On each side wall of a plasma chamber, 250 mm apart, a rail must guide the work tray and connect it to earth; 200 machines a year take 400 rails, and one design should suit both sides. Measured from the tray's underside and the inner face of its front lip when home, the tray is 1.5 mm thick and, up to 244 mm back, 242 mm wide, the lip stops it inward against the rails, and a rear hook 226 mm wide and 8 mm high has its front face 247 mm back; M4 wall studs stand 30 and 230 mm back and 11 mm down, and may stray slightly. Carrying 3 kg and weighing 0.7 kg itself, the tray must stop against one 3 × 16 mm pin in each rail when drawn 170 mm out, yet come free when lifted level, without shedding particles in oxygen plasma.

Sliding contact and earthing together decide the surface. Anodising would insulate the tray, so the rail is milled from 6061 bar and nickel-plated: the coat is hard enough to slide on and conducts to the wall.

The rail is 10 mm thick, which leaves 230 mm between the pair and 6 mm of tray in each groove. The grooves are 7.5 mm deep, so the tray has 1.5 mm of side play at each edge. They flare at the ends to guide it in.

A groove height of 4 mm leaves 2.5 mm above the sheet. When the drawn tray tips, its hook rises to 10.5 mm and catches the pin, whose underside is at 8.5 mm. Held level, the hook passes 0.5 mm below.

Drawn out, the load presses on each rail's front end with about 36 × 119 / 72 / 2 = 30 N, which solid metal below the groove carries. Stud holes of 5.5 mm allow for stray studs. A pin hole 75 mm from each end lets one part serve either wall.

The model, in build123d:

```python
"""Tray rail. x = 0 is the middle of its length, 130 mm behind the inner face of the lip of the tray when home; y = 0 is the tray's underside, and z = 0 the chamber's wall."""

from build123d import *

GUIDE_T, GUIDE_BELOW, GUIDE_ABOVE, GUIDE_L, GROOVE_W, GROOVE_DEPTH, GROOVE_FLARE = 10, 20, 15, 260, 4, 7.5, 2
GUIDE_STUDS, STUD_HOLE = [(-100, -11), (100, -11)], 5.5  # wide round M4, as weld studs stray
TRAY_PIN_D = 3
TRAY_PINS = [(-55, 10), (55, 10)]
CUT = Mode.SUBTRACT


def plane_at(start, end, axis):
    low, high = sorted((start, end))
    return {"X": Plane.YZ.offset(low), "Y": Plane.XZ.offset(-high), "Z": Plane.XY.offset(low)}[axis]


def along(sketch, start, end, axis="Z", mode=Mode.ADD):
    plane = plane_at(start, end, axis)
    extrude(plane * sketch, amount=abs(end - start), dir=plane.z_dir, mode=mode)


def rod(d, start, end, at=((0, 0),), axis="Z", mode=Mode.ADD):
    with Locations(plane_at(start, end, axis)), Locations(*at):
        Cylinder(d / 2, abs(end - start), align=(Align.CENTER, Align.CENTER, Align.MIN), mode=mode)


def hole(d, start, end, at=((0, 0),), axis="Z"):
    rod(d, start, end, at, axis, CUT)


def slab(w, h, start, end, r=0, at=((0, 0),), axis="Z", mode=Mode.ADD):
    with BuildSketch() as outline, Locations(*at):
        RectangleRounded(w, h, r) if r else Rectangle(w, h)
    along(outline.sketch, start, end, axis, mode)


def pocket(w, h, start, end, r=0, at=((0, 0),), axis="Z"):
    slab(w, h, start, end, r, at, axis, CUT)


def prism(points, start, end, axis="Z", mode=Mode.ADD):
    along(Face(Wire.make_polygon(points)), start, end, axis, mode)


floor = GUIDE_T - GROOVE_DEPTH
with BuildPart() as part:
    slab(GUIDE_L, GUIDE_BELOW + GUIDE_ABOVE, 0, GUIDE_T, at=[(0, (GUIDE_ABOVE - GUIDE_BELOW) / 2)])
    pocket(GUIDE_L, GROOVE_W, floor, GUIDE_T, at=[(0, GROOVE_W / 2)])
    for s in (-1, 1):
        end, root = s * GUIDE_L / 2, s * (GUIDE_L / 2 - GROOVE_FLARE)
        prism([(root, 0), (end, -GROOVE_FLARE), (end, GROOVE_W + GROOVE_FLARE), (root, GROOVE_W)], floor, GUIDE_T, mode=CUT)
    hole(STUD_HOLE, 0, GUIDE_T, GUIDE_STUDS)
    hole(TRAY_PIN_D, 0, GUIDE_T, TRAY_PINS)

result = part.part
```
